A xenon arc flickers. To correct for that, a spectrophotometer reflects a little of its exciting beam from a clear silica plate onto a photodiode. This part holds plate and diode in line. 300 a year.

Datum: bench top under the point where the beam meets the plate, in mm.

- Beam: 30 above the bench, travelling toward -x. It arrives through a 16 opening in a cover.
- Silica plate: 32 wide, 26 high, 2 thick, upright at 45° to the beam. It reflects toward -y; the rest of the light goes straight on.
- Photodiode: round case, 13.9 diameter, 14 long, looking toward +y. Its rear passes through a slot in the cover's wall, which starts at y -26.5.
- Bench: clearance holes for M4 screws from below at x 16, y 2 and x -4, y -18.
- Room under the cover: x -30 to 33, y -26.5 to 19, height 46.
- Light that strays inside must be absorbed.

Plate and diode only need a fixed angle between them, so I cut both seats into one block and leave out any adjustment. It is milled from 6061-T6 and anodised black to absorb stray light.

In plan the block is 38 x 40 mm with one corner cut off at 45°. The silica plate is bonded to that sloping face. A 16 mm bore brings the beam in and a 14 mm bore leads the reflection to the diode; they meet at the middle of the face, 30 mm up. On the slope the larger bore opens 16 x 1.41 = 22.6 mm wide. The 32 x 26 mm plate therefore keeps about 5 mm of bonding land on every side.

The diode's case enters its bore by 10 mm. Its front then stands 16 mm from the beam's axis, outside the 8 mm radius of the beam's bore.

The block is 44 mm high, which covers the plate's top edge at 43 mm and leaves 2 mm under the cover. Two blind M4 threads in the foot hold it and keep it from turning.

The part in build123d (millimetres):

```python
"""Splitter block."""

from typing import NamedTuple
from build123d import *

DOWN = Rot(180, 0, 0)
RIGHT = Rot(0, 90, 0)
FRONT = Rot(90, 0, 0)
PITCH = {2: 0.4, 3: 0.5, 4: 0.7, 5: 0.8, 6: 1, 14: 1, 22: 1, 27: 0.75}
CUT = Mode.SUBTRACT


class Holes(NamedTuple):
    """Like holes; each place is a mouth, its z out of the metal. kind: drill, flat (a flat floor), ream, bore, tap or sink."""
    places: list
    d: float
    depth: float
    kind: str = "drill"
    blind: bool = False


def spots(way, points):
    return [Pos(*p) * way for p in points]


BENCH_Z = 70
SLIT_R, MONO_HALF = 38, 68  # slits above and below a monochromator's axis; that axis above its foot
AXIS_Z = BENCH_Z + MONO_HALF
BEAM_Z = AXIS_Z - SLIT_R
BEAM_UP = BEAM_Z - BENCH_Z
SPLITTER_PLAN, SPLITTER_H = [(-14, -14), (-14, -26), (24, -26), (24, 14), (14, 14)], 44
SPLITTER_FEET = spots(DOWN, [(16, 2, 0), (-4, -18, 0)])
MONITOR = Pos(0, -26, BEAM_UP) * FRONT


def rod(d, z0, z1, mode=Mode.ADD):
    with Locations((0, 0, (z0 + z1) / 2)):
        Cylinder(d / 2, z1 - z0, mode=mode)


def prism(plane, outline, amount, mode=Mode.ADD, both=False):
    extrude(plane * Face(Wire.make_polygon(outline)), amount, dir=plane.z_dir, both=both, mode=mode)


def turned(outline, mode=Mode.ADD):
    """A closed outline of radius and z, revolved about z."""
    revolve(Plane.XZ * Face(Wire.make_polygon(outline)), Axis.Z, mode=mode)


def pierce(*sets):
    for h in sets:
        with Locations(*h.places):
            rod(h.d, -h.depth, 0.5, CUT)
            if h.blind and h.kind != "flat":  # down to the drill's point
                pitch = PITCH[h.d] if h.kind == "tap" else 0
                r, floor = (h.d - pitch) / 2, -h.depth - 2 * pitch
                with BuildPart() as point:
                    turned([(0, 0), (r, 0), (r, floor), (0, floor - 0.6 * r)])
                add(point.part, mode=CUT)
            if h.kind == "sink":
                Cone(0, h.d, h.d, align=(Align.CENTER, Align.CENTER, Align.MAX), mode=CUT)


SPLITTER_HOLES = [Holes([Pos(24, 0, BEAM_UP) * RIGHT], 16, 33), Holes([MONITOR], 14, 34), Holes(SPLITTER_FEET, 4, 9.5, "tap", True)]

with BuildPart() as splitter:
    prism(Plane.XY, SPLITTER_PLAN, SPLITTER_H)
    pierce(*SPLITTER_HOLES)

result = splitter.part
```
